Design the raised, vented hood on a mower's lid. It lets cooling air to the engine's fan and keeps hands and stones out. Measure from the machine's middle, the lid's rear edge and the lid's floor.

The lid has a sloping strip on each side, which climbs from the floor at 168 mm out to 29 mm high at 247 mm out. The hood stands on these strips and is welded to them. A separate grille closes its front, 453 mm ahead of the rear edge; that grille is 218 mm wide at the top and 42 mm high. With the deck fully raised, the fan's screen, 140 mm across, reaches 23 mm above the floor, 244 mm ahead of the rear edge.

The air needs at least 250 cm2 of openings, none wider than 12 mm. Behind the hood, a fixed panel lies 9 mm above the floor. 300 a year.

The engine comes highest well behind the front grille, so the top rises toward the rear, from 44 to 57 mm above the floor. That leaves about 23 mm over the fan's screen. The top also widens, from 232 to 364 mm, to follow the lid.

One sheet of 1.5 mm DC01 makes top, two flanks and back. It is laser-cut and bent, then welded to the lid and powder coated. The flanks slope down at about 35 degrees and are trimmed to land on the sloping strips. The back stops 4 mm above the fixed panel, so the lid can close.

Air enters through 241 holes of 10.5 mm in the top, 209 cm2, and 21 slots of 7 mm in each flank, which bring the total to over 300 cm2. The holes are staggered, with at least 9 mm of steel between them, so the top stays one stiff sheet. The laser cuts them all without a punch tool.

The model, in CadQuery:

```python
"""Engine cover. The front faces -y and the machine's left is +x; the lid's rear edge lies at y = 243 and its floor at z = 511."""

from math import acos, degrees, tan
import cadquery as cq
from cadquery import Vector

SKIN = 1.5  # body sheet; every bend has an inner radius of one thickness unless it is named
SEAM_GAP = 0.05  # root gap of a welded corner
SHOULDER_Z = 540
REAR_TOP_Z = 520
LID_FLOOR_Z = 511
LID_VALLEY_X = 168
LID_RIM_X = 247
LID_REAR_Y = 243
COVER_FRONT, COVER_REAR, COVER_FOOT_Y = Vector(116, -210, 555), Vector(182, LID_REAR_Y, 568), -249
COVER_HOLE_D, COVER_HOLE_PITCH, COVER_ROW_PITCH, COVER_ROWS, COVER_FIRST_ROW = 10.5, 19.6, 17.4, 22, 40
COVER_FIELD = (79, 134)  # half width of the field of holes, front and rear
FLANK_SLOTS, FLANK_SLOT_PITCH, FLANK_SLOT_W = 21, 20.8, 7


def sided(point, side=-1):
    return Vector(side * point.x, point.y, point.z)


def opposite(corners):
    return [sided(c) for c in corners]


def whole(corners):
    """A facet that crosses the middle, from its left half."""
    return [*corners, *opposite(corners[::-1])]


def through(a, b, c, outward):
    """The plane of three corners, with its origin at the first and its x toward the second."""
    normal = (b - a).cross(c - a)
    return cq.Plane(a, b - a, normal if normal.dot(Vector(outward)) > 0 else normal * -1)


def meet(*planes):
    """The point that three planes share."""
    (a, b, c), (p, q, r) = [n.zDir for n in planes], [n.zDir.dot(n.origin) for n in planes]
    return (b.cross(c) * p + c.cross(a) * q + a.cross(b) * r) * (1 / a.dot(b.cross(c)))


def rim(loop):
    return list(zip(loop, loop[1:] + loop[:1]))


def facet_normal(loop):
    return sum((a.cross(b) for a, b in rim(loop)), Vector(0, 0, 0)).normalized()


def polygon_face(corners):
    return cq.Face.makeFromWires(cq.Wire.makePolygon(corners, close=True))


def folded(facets, t, outward, lands=()):
    """Sheet of thickness t under its outer facets, the first of which faces outward. Two facets that share an edge are
    joined by a bend. A free edge that lies in one of the planes lands stands on it."""
    loops = [list(facet) for facet in facets]
    if facet_normal(loops[0]).dot(Vector(outward)) < 0:
        loops[0].reverse()
    for k in range(1, len(loops)):
        if any(edge in rim(earlier) for earlier in loops[:k] for edge in rim(loops[k])):
            loops[k].reverse()
    solids, bends = [], {}
    for i, loop in enumerate(loops):
        n, edges = facet_normal(loop), []
        for a, b in rim(loop):
            along = (b - a).normalized()
            inward, back, bend = n.cross(along), 0, None
            j = next((j for j, other in enumerate(loops) if (b, a) in rim(other)), None)
            if j is not None:
                angle = acos(n.dot(facet_normal(loops[j])))
                back, bend = 2 * t * tan(angle / 2), (j, angle)
            else:
                for land in lands:
                    if inward.dot(land.zDir) > 1e-3 and all(abs((p - land.origin).dot(land.zDir)) < 1e-3 for p in (a, b)):
                        back = max(0, t * n.dot(land.zDir)) / inward.dot(land.zDir) + SEAM_GAP
            edges.append((a, along, inward, back, bend))
        corners, starts, ends = [], [], []
        for (_, along0, in0, back0, bend0), (a, along, in1, back, bend) in zip(edges[-1:] + edges, edges):
            if along0.cross(along).Length > 1e-4:
                c = in0.dot(in1)
                step = [a + (in0 * (back0 - c * back) + in1 * (back - c * back0)) * (1 / (1 - c * c))]
            else:  # a relief beside a flange that ends inside the edge
                wide, deep = along * (1.5 * t), in1 * (max(back, back0) + t)
                if bend:
                    step = [a - wide, a - wide + deep, a + deep, a + in1 * back]
                else:
                    step = [a + in1 * back0, a + deep, a + wide + deep, a + wide]
            corners += step
            ends.append(step[0])
            starts.append(step[-1])
        solids.append(cq.Solid.extrudeLinear(polygon_face(corners), n * -t))
        for (_, along, _, _, bend), start, end in zip(edges, starts, ends[1:] + ends[:1]):
            if bend:
                bends.setdefault(frozenset((i, bend[0])), []).append((start, end, along, n, bend[1]))
    for (start, end, along, n, angle), (far_end, far_start, *_) in bends.values():
        a = start + along * max(0, (far_start - start).dot(along))
        b = end + along * min(0, (far_end - end).dot(along))
        centre = a - n * (2 * t)
        section = polygon_face([a, b, b - n * t, a - n * t])
        solids.append(cq.Solid.revolve(section, degrees(angle), centre, centre + along))
    return cq.Workplane(obj=solids[0].fuse(*solids[1:], tol=1e-4).clean())


SLOPE = through(Vector(LID_VALLEY_X, 0, LID_FLOOR_Z), Vector(LID_VALLEY_X, 1, LID_FLOOR_Z), Vector(LID_RIM_X, 0, SHOULDER_Z), (0, 0, 1))
COVER_FOOT = meet(SLOPE, cq.Plane.YZ((LID_VALLEY_X + 2.5, 0, 0)), cq.Plane.XZ((0, COVER_FOOT_Y, 0)))
FLANK = through(COVER_FRONT, COVER_REAR, COVER_FOOT, (1, 0, 1))
COVER_HEEL = meet(FLANK, SLOPE, cq.Plane.XZ((0, LID_REAR_Y, 0)))
COVER_TOP = cq.Plane((0, COVER_FRONT.y, COVER_FRONT.z), (1, 0, 0), through(COVER_FRONT, sided(COVER_FRONT), COVER_REAR, (0, 0, 1)).zDir)


def cover_holes():
    """The tapering field of staggered holes, in the plane of the cover's top."""
    for row in range(COVER_ROWS):
        reach = COVER_FIELD[0] + (COVER_FIELD[1] - COVER_FIELD[0]) * row / (COVER_ROWS - 1)
        for k in range(-8, 8):
            x = (k + row % 2 / 2) * COVER_HOLE_PITCH
            if abs(x) <= reach:
                yield x, COVER_FIRST_ROW + row * COVER_ROW_PITCH


def flank_slots():
    """Slots of the left flank: square to the crease."""
    foot, heel = FLANK.toLocalCoords(COVER_FOOT), FLANK.toLocalCoords(COVER_HEEL)
    slots = cq.Workplane(FLANK).workplane(offset=-4)
    for k in range(FLANK_SLOTS):
        x = 5 + k * FLANK_SLOT_PITCH
        deep = foot.y + (heel.y - foot.y) * (x - foot.x) / (heel.x - foot.x)
        slots = slots.moveTo(x, 0.49 * deep).slot2D(abs(deep) * 0.68, FLANK_SLOT_W, 90)
    return slots.extrude(8)


flank = [COVER_FRONT, COVER_REAR, COVER_HEEL, COVER_FOOT]
root = COVER_REAR - Vector(8, 0, 0)
back = whole([root, Vector(COVER_HEEL.x - 10, LID_REAR_Y, COVER_HEEL.z + 1), Vector(COVER_HEEL.x - 26, LID_REAR_Y, REAR_TOP_Z + 4)])
slots = flank_slots()
holes = (
    cq.Workplane(COVER_TOP)
    .workplane(offset=-3)
    .pushPoints(list(cover_holes()))
    .circle(COVER_HOLE_D / 2)
    .extrude(6)
)
cover = folded(
    [whole([COVER_FRONT, COVER_REAR, root]), flank, opposite(flank), back],
    SKIN,
    (0, 0, 1),
    lands=[SLOPE, cq.Plane(sided(SLOPE.origin), normal=sided(SLOPE.zDir))],
)

result = cover.cut(slots).cut(slots.mirror("YZ")).cut(holes)
```
